We need the seat that ties a 500 mm brake disc to the fixed slew hub of a reel manipulator. Take the hub's axis and the disc's underside as datum. The hub is 172 mm across here; just below, it steps out to 175 mm, and the height of that step can follow your part. The disc has eight 6.6 mm holes on a 196 mm circle, the first at 22.5 degrees.

The hub's eight M12 foot bolts lie further down on a 212 mm circle, the first at 0 degrees. A fitter tightens them from above with a 10 mm hexagon key, through 16 mm holes in the disc, so your part must let the key pass. Braking torque reaches 450 Nm. The disc's M6 screws are 12 mm long, and the disc is 4.8 mm thick. Indoor use, 40 a year.

The part carries torque from a flat disc to a round hub, so a flat ring does it: S355 plate, laser-cut, drilled and tapped, then welded to the hub from below so that the disc's seat stays clear.

The bore is 172.3 mm, which slips over the hub and rests on the 175 mm step; that sets the height before welding. The outside is 212 mm, the same as the bolt circle. The eight 16 mm key passages therefore become open half-round notches, and the 10 mm key drops straight past.

Eight M6 threads sit between the notches on the 196 mm circle. At 450 Nm each screw passes 450 / 0.098 / 8 = 574 N, which friction under its head can carry. The plate is 7.9 mm thick: a 12 mm screw through the disc reaches 7.2 mm into it and does not stick out below.

The model, in CadQuery:

```python
"""Disc flange."""

import cadquery as cq

PLATE_8 = 7.94
SLIP = 0.15  # room in a laser-cut or milled hole for what is welded into it
FLANGE_CIRCLE = 212
FLANGE_BOLTS = 8
HUB_UPPER_D = 172
DISC_CIRCLE, SLEW_DISC_SCREWS, KEY_WAY = 196, 8, 16


def make_disc_flange():
    """Welded to the slew hub from below; the brake disc is screwed on it.

    z = 0 is the underside, which rests on the hub's step; the disc's underside lies at z = PLATE_8."""
    ring = (
        cq.Workplane("XY")
        .circle(FLANGE_CIRCLE / 2)
        .circle(HUB_UPPER_D / 2 + SLIP)
        .extrude(PLATE_8)
    )
    key_ways = (
        cq.Workplane("XY")
        .polarArray(FLANGE_CIRCLE / 2, 0, 360, FLANGE_BOLTS)
        .circle(KEY_WAY / 2)
        .extrude(PLATE_8)
    )
    disc_holes = (
        cq.Workplane("XY")
        .polarArray(DISC_CIRCLE / 2, 180 / SLEW_DISC_SCREWS, 360, SLEW_DISC_SCREWS)
        .circle(6 / 2)
        .extrude(PLATE_8)
    )
    return ring.cut(key_ways).cut(disc_holes)


result = make_disc_flange()
```
